The load side of each pole in a three-pole changeover switch needs one fixed contact, 60,000 a year, that a swinging blade pair can grip either above or below the shaft. Take the shaft axis as datum. A 35 mm bar bolts on with M12 at 86.5 mm out, level with the axis, and the terminal ends at 104 mm. The blades are 24 mm wide, reach 61 mm and turn 45° either way from upright, where they must be 12.5 mm clear. Open, they stand 4 mm apart. An insulating tube of 15 mm diameter, centred 43 mm out at axis height, crosses the contact's plane, and the moulded housing's wall starts 52.2 mm out. The contact carries 630 A through one grip at a time, and arcs should start about 60 mm from the shaft.

Two grips and a tube between them lead to a fork. It is stamped from 5 mm copper strip and silver-plated; the terminal's 35 mm gives 175 mm², or 3.6 A/mm².

The slot is 15.4 mm wide and ends 50.7 mm out, so the fork slides over the tube with 0.2 mm to spare. Only one arm works at a time, so each must carry all the current. The slot's 7.5 mm corner radii leave 36.4 mm to the sloping outer edge, or 182 mm².

Those outer edges run at 45° from the terminal to the arms. In a matching housing seat they wedge when the bar is pulled outwards. Each arm's contact edge has its tip 26 mm out and 53.5 mm from axis level, and leans 5°; the blades part there last. Both edges are bevelled 15° a side to a 1 mm land, which leads them between the blades.

The model, in build123d:

```python
"""Common contact. The shaft's axis is z; x points out to the terminal and y upward."""

from math import radians, tan
from build123d import *

PLAY = 0.2  # the usual clearance of a moulded or punched fit
BODY_W = 113
WALL = 4.3
STUD_Y = 43
SPIGOT_D = 15
CONTACT_T, TERMINAL_W, TERMINAL_END, TERMINAL_HOLE, ROWS = 5, 35, 104, 13, 72
HOLE_Y = TERMINAL_END - TERMINAL_W / 2
ROW_OUT = (ROWS + TERMINAL_W) / 2
SHOULDER = BODY_W / 2 - WALL - PLAY
CROTCH = SPIGOT_D / 2 + PLAY
KNIFE_Y, KNIFE_RAKE, HEEL_UP = 26, 5, 30  # the knife's tip leads, so that the blades leave it last
KNIFE_TIP, KNIFE_HEEL, FORK_HEEL = ((KNIFE_Y + (ROW_OUT - up) * tan(radians(KNIFE_RAKE)), up) for up in (ROW_OUT, HEEL_UP, CROTCH))
KNIFE_LAND, BEVEL, BEVEL_PAST = 1, 15, 10
FORK_ARM = [(TERMINAL_END, TERMINAL_W / 2, 1), (SHOULDER + ROWS / 2, TERMINAL_W / 2, 5), (SHOULDER, ROW_OUT, 3),
            (*KNIFE_TIP, 2.5), (*FORK_HEEL, 2.5), (STUD_Y + CROTCH, CROTCH, 7.5)]
COMMON_OUTLINE = FORK_ARM + [(x, -y, r) for x, y, r in reversed(FORK_ARM)]
FORK_KNIVES = [[KNIFE_TIP, FORK_HEEL], [(x, -y) for x, y in (FORK_HEEL, KNIFE_TIP)]]


def rounded(corners):
    """A sketch from corners (x, y, radius)."""
    with BuildSketch() as sketch:
        Polygon(*[c[:2] for c in corners], align=None)
        for x, y, r in corners:
            if r:
                fillet(sketch.vertices().sort_by_distance((x, y, 0))[0], r)
    return sketch.sketch


def bevel(start, end, z, angle):
    """Bevels the edge from start to end, with the metal on its left: from height z upward, or downward if the angle is negative."""
    along = (Vector(end) - Vector(start)).normalized()
    across = Plane((Vector(end) + Vector(start)) / 2, x_dir=Vector(0, 0, 1).cross(along), z_dir=along)
    slope = tan(radians(angle))
    with BuildSketch(across) as wedge:
        Polygon((-1, z - slope), (8, z + 8 * slope), (-1, z + 8 * slope), align=None)
    extrude(wedge.sketch, (Vector(end) - Vector(start)).length / 2 + BEVEL_PAST, both=True, mode=Mode.SUBTRACT)


outline = COMMON_OUTLINE
row = 0
knives = FORK_KNIVES

with BuildPart() as contact:
    with BuildSketch():
        add(rounded(outline))
        with Locations((HOLE_Y, row)):
            Circle(TERMINAL_HOLE / 2, mode=Mode.SUBTRACT)
    extrude(amount=CONTACT_T / 2, both=True)
    for knife in knives:
        for way in (1, -1):
            bevel(*knife, way * KNIFE_LAND / 2, way * BEVEL)

result = contact.part
```
